Wanted: the rack that moves the saddle of a desktop milling machine, two a year.

The rack travels with an aluminium spine, 244 long, and a fixed steel worm drives it. Datum: the lower edge of the spine's side face, at mid-length.
- The spine's side is flat and reaches 20 up from the datum.
- The worm's axis runs parallel to the spine, 19 below the datum and 5 out from the side face.
- Worm: module 1, one right-hand start, pitch diameter 30, 30 long, lead 3.143, pressure angle 20°, hardened and oiled.
- Travel is 100 each way; at mid-travel the worm's middle lies 3 from the datum. The worm must stay fully in mesh over the travel. Up to 6.7 of overrun at each end may free its last turn.
- Force: 140 N steady, 400 N peak. The worm turns at up to 3,000 rpm.
- The rack's height and slope must return after removal. Running clearance about 0.04.

At 3,000 rpm the worm's thread rubs at π × 0.030 × 50 = 4.7 m/s, so the rack has to be a bearing metal against hardened steel. I use phosphor bronze, milled from bar.

Full mesh over the travel needs 2 × (100 + 3 + 15) = 236 mm. The bar is 244, as long as the spine, so even a full overrun frees less than one turn of the worm. It is 10 wide, which centres it over the worm, and 15 high. Ten of those lie against the spine and the teeth hang below.

The worm lies along the travel, so the teeth are slanted by its lead angle, 1.9°. Their gaps are cut 0.04 wide of nominal for clearance. If one tooth took the whole peak, its shear would be 400 / (1.53 × 10) = 26 MPa.

Six clearance holes for M4, 38 apart, lie 5.5 from the back, near the middle of the lap. Clearance holes would let the height wander, so two reamed 4.02 holes, 152 apart, fit dowels in the spine. The dowels are 4 m6 and have only about 0.01 of play, too little for holes spaced separately in two parts. So the rack is clamped to the spine, both are reamed together at 3.98, and the rack's holes are then opened to 4.02.

The model, in CadQuery:

```python
"""Y rack, drawn teeth up about the middle of its back; +y faces the spine.

On the machine the teeth point down, and the back lies 10 above the datum.
"""

import math
import cadquery as cq

CLEAR = {3: 3.4, 4: 4.5, 5: 5.5, 6: 6.6, 8: 9}  # ISO 273 medium
DOWEL_FREE = 4.02
Y_POSE = -3.5
CROSS_W = 56
SPINE_L = 244
MODULE, PRESSURE_ANGLE, WORM_PD, BACKLASH = 1, 20, 30, 0.04  # one start, right-hand
LEAD_ANGLE = math.degrees(math.asin(MODULE / WORM_PD))
LEAD = math.pi * MODULE / math.cos(math.radians(LEAD_ANGLE))
DEDENDUM = 1.25 * MODULE
RACK_W = 10
RACK_H = 15
RACK_PITCH, RACK_SCREWS, Y_RACK_HOLE_Z = 38, 6, 5.5
PLATE_AT = 31
BELT_ANGLE = -90


def both_sides(half):
    """An outline from its right half."""
    return half + [(-x, y) for x, y in reversed(half)]


def tooth_gap(extra=0):
    """The gap between two teeth of the basic rack (ISO 53): along the pitch line, and height over it."""
    flank = math.tan(math.radians(PRESSURE_ANGLE))
    return both_sides([(LEAD / 4 + extra / 2 + h * flank, h) for h in (-DEDENDUM, MODULE + 0.3)])


def rack_phase():
    """Where the gap nearest a rack's middle lies, so that its teeth bear on one flank of the worm's thread."""
    worm_x = CROSS_W / 2 - PLATE_AT - Y_POSE
    return (worm_x + LEAD * (270 - BELT_ANGLE) / 360 - BACKLASH / 2) % LEAD


slant = cq.Vector(math.sin(math.radians(LEAD_ANGLE)), math.cos(math.radians(LEAD_ANGLE)), 0)
profile = cq.Workplane("XZ").polyline(tooth_gap(BACKLASH)).close().val()
gap = cq.Solid.extrudeLinear(cq.Face.makeFromWires(profile), slant * (2 * RACK_W)).moved(
    cq.Location(slant * -RACK_W)
)
gaps = (
    cq.Workplane("XY", origin=(rack_phase(), 0, RACK_H - MODULE))
    .rarray(LEAD, 1, 2 * math.ceil(SPINE_L / 2 / LEAD) + 3, 1)
    .eachpoint(gap)
)

piece = (
    cq.Workplane("XY")
    .box(SPINE_L, RACK_W, RACK_H, centered=(True, True, False))
    .faces("<Y")
    .workplane(origin=(0, 0, Y_RACK_HOLE_Z))
    .rarray(RACK_PITCH, 1, RACK_SCREWS, 1)
    .hole(CLEAR[4])
    .faces("<Y")
    .workplane(origin=(0, 0, Y_RACK_HOLE_Z))
    .rarray((RACK_SCREWS - 2) * RACK_PITCH, 1, 2, 1)  # they set its height and slope
    .hole(DOWEL_FREE)
)

result = piece.cut(gaps)
```
